A robot's wrist must hold its load with the power off. Design the worm for its gearbox. Positions run along the worm's axis from the wheel's middle.

- The bronze wheel has 38 teeth of module 2, is 20 mm wide and lies at 50 mm centres.
- The motor turns at 40 rpm and the wrist at about 1 rpm.
- The motor gives 10 N m. Its 8 mm shaft has a flat 3 mm from the axis and ends at -44.
- At peak, the wheel pushes the worm along its axis with 4.2 kN, either way.
- Two angular contact bearings, 15 × 32 × 9 mm, rest on housing shoulders at -24 and +24, and must run without play. A support washer, 1.5 mm thick, lies against the outer end of each inner ring.
- The bore is closed at +46.
- Runs in grease, 120 a year.

Centres and wheel fix the pitch diameter: 2 × (50 - 38) = 24 mm. A single start gives the 38 to 1 ratio and a lead angle of 4.8 degrees, shallow enough to lock itself. I turn the worm from quenched and tempered 42CrMo4, then harden its thread by induction, grind and polish it, because sliding on bronze decides both wear and efficiency. Hardening the whole worm would move the motor shaft's hole, which can't be ground and is only 0.04 mm wider than the shaft.

The thread is 32 mm long for a 20 mm wheel, and 45 degree chamfers blunt its run-outs.

The bearings rest against the housing, so the worm needs no shoulders for them. A circlip groove at one end and an M15 × 1 thread at the other let a nut draw the two inner rings together and take out the play. The undercut before that thread is 13.5 mm thick and sees 4,200 N / 143 mm² = 29 MPa.

The motor's shaft plugs into a D-shaped hole, 13 mm deep, in the long tail. No separate coupling is needed.

CAD program (build123d, mm):

```python
"""Worm."""

import math
from collections import namedtuple
from build123d import *

Z = Vector(0, 0, 1)
CUT = Mode.SUBTRACT
LEAD_IN = 0.5
WormSet = namedtuple("WormSet", "m d teeth width centres half seat room low top front")
WRIST_SET = WormSet(2, 24, 38, 20, 50, 16, 24, 84, -46, 70, 48)
WORM_JOURNAL, WORM_STACK, WORM_NUT_T = 15.01, 10.5, 6  # k6 in a 7002 bearing; that bearing with its washer
MOTOR_FLAT = 3


def slot(p, q, width):
    along = (Vector(*q) - Vector(*p)).normalized() * width / 2
    side = Z.cross(along)
    ends = (Vector(*p) - along - side, Vector(*q) + along - side, Vector(*q) + along + side, Vector(*p) - along + side)
    return [(v.X, v.Y, width / 2) for v in ends]


def outline(corners, plane=Plane.XY):
    """A sketch through corners (a, b) or (a, b, radius)."""
    points, runs = [Vector(c[0], c[1]) for c in corners], []
    for k, (point, corner) in enumerate(zip(points, corners)):
        if len(corner) < 3 or not corner[2]:
            runs.append([point])
            continue
        back, ahead = (points[k - 1] - point).normalized(), (points[(k + 1) % len(points)] - point).normalized()
        half, r = math.acos(back.dot(ahead)) / 2, corner[2]
        crown = point + (back + ahead).normalized() * (r / math.sin(half) - r)
        runs.append([point + back * (r / math.tan(half)), crown, point + ahead * (r / math.tan(half))])
    with BuildSketch(plane, mode=Mode.PRIVATE) as sketch:
        with BuildLine():
            for run, following in zip(runs, runs[1:] + runs[:1]):
                if len(run) == 3:
                    ThreePointArc(*run)
                if (following[0] - run[-1]).length > 1e-6:
                    Line(run[-1], following[0])
        make_face()
    return sketch.sketch


def pad(corners, axis, low, high, mode=Mode.ADD):
    """An outline extruded along X, Y or Z from low to high."""
    plane = Plane.YZ.offset(low) if axis.X else Plane.XZ.offset(-low) if axis.Y else Plane.XY.offset(low)
    extrude(outline(corners, plane), amount=high - low, dir=axis, mode=mode)


def turned(profile):
    """A half section (radius, z) revolved about Z."""
    revolve(outline(profile, Plane.XZ), axis=Axis.Z)


def stepped(start, *steps, bore=0, edge=LEAD_IN):
    """The half section of a shaft of steps (diameter, end), with a lead-in at both ends."""
    profile, z = [], start
    for d, end in steps:
        profile += [(d / 2, z), (d / 2, end)]
        z = end
    (first, _), (last, _) = profile[0], profile[-1]
    return [(bore / 2, start), (first - edge, start), (first, start + edge), *profile[1:-1], (last, z - edge), (last - edge, z), (bore / 2, z)]


def d_hole(d, flat, low, high):
    """A hole along Z for a shaft with a flat on +x."""
    with BuildSketch(Plane.XY.offset(low), mode=Mode.PRIVATE) as section:
        Circle(d / 2 + 0.02)
        with Locations((flat + 0.025 + d / 2, 0)):
            Rectangle(d, d, mode=CUT)
    extrude(section.sketch, amount=high - low, dir=Z, mode=CUT)


gears = WRIST_SET
threaded = True

lead, clip = math.pi * gears.m, gears.seat + WORM_STACK
root, tip, flank = gears.d / 2 - 1.25 * gears.m, gears.d / 2 + gears.m, math.tan(math.radians(20))
wide = lambda r: lead / 4 + (r - gears.d / 2) * flank
with BuildPart() as groove:
    with BuildLine():
        turn = Helix(lead, lead, gears.d / 2)
    section = outline([(root, -wide(root)), (tip + 0.3, -wide(tip + 0.3)), (tip + 0.3, wide(tip + 0.3)), (root, wide(root))], Plane.XZ)
    sweep(section, path=turn, is_frenet=True)
blunt = gears.half + tip - 8  # a chamfer blunts the thread's run-out
end = [(tip, gears.half), (8, blunt), (7, blunt), (7, gears.seat), (WORM_JOURNAL / 2, gears.seat)]
tail = [(WORM_JOURNAL / 2, clip), (14.3 / 2, clip), (14.3 / 2, clip + 1.1), (14.98 / 2, clip + 1.1)]  # DIN 471 groove
nose = stepped(gears.seat, (WORM_JOURNAL, clip - 1), (13.5, clip + 1), (15, clip + WORM_NUT_T + 0.5))[3:]  # M15 x 1 for the nut that sets the bearings
with BuildPart() as worm:
    turned(stepped(-56, (14.98, 0))[:3] + [(r, -z) for r, z in (end + tail)[::-1]] + end + nose)
    for k in range(-4, 4) if threaded else ():
        with Locations((0, 0, k * lead)):
            add(groove.part, mode=CUT)
    d_hole(8, MOTOR_FLAT, -56, -43)  # the motor's shaft plugs in
    pad(slot((MOTOR_FLAT - 1.675, -2.7), (MOTOR_FLAT - 1.675, 2.7), 3.4), Z, -56, -43, CUT)  # the cutter's run-out at the flat's corners

result = worm.part
```
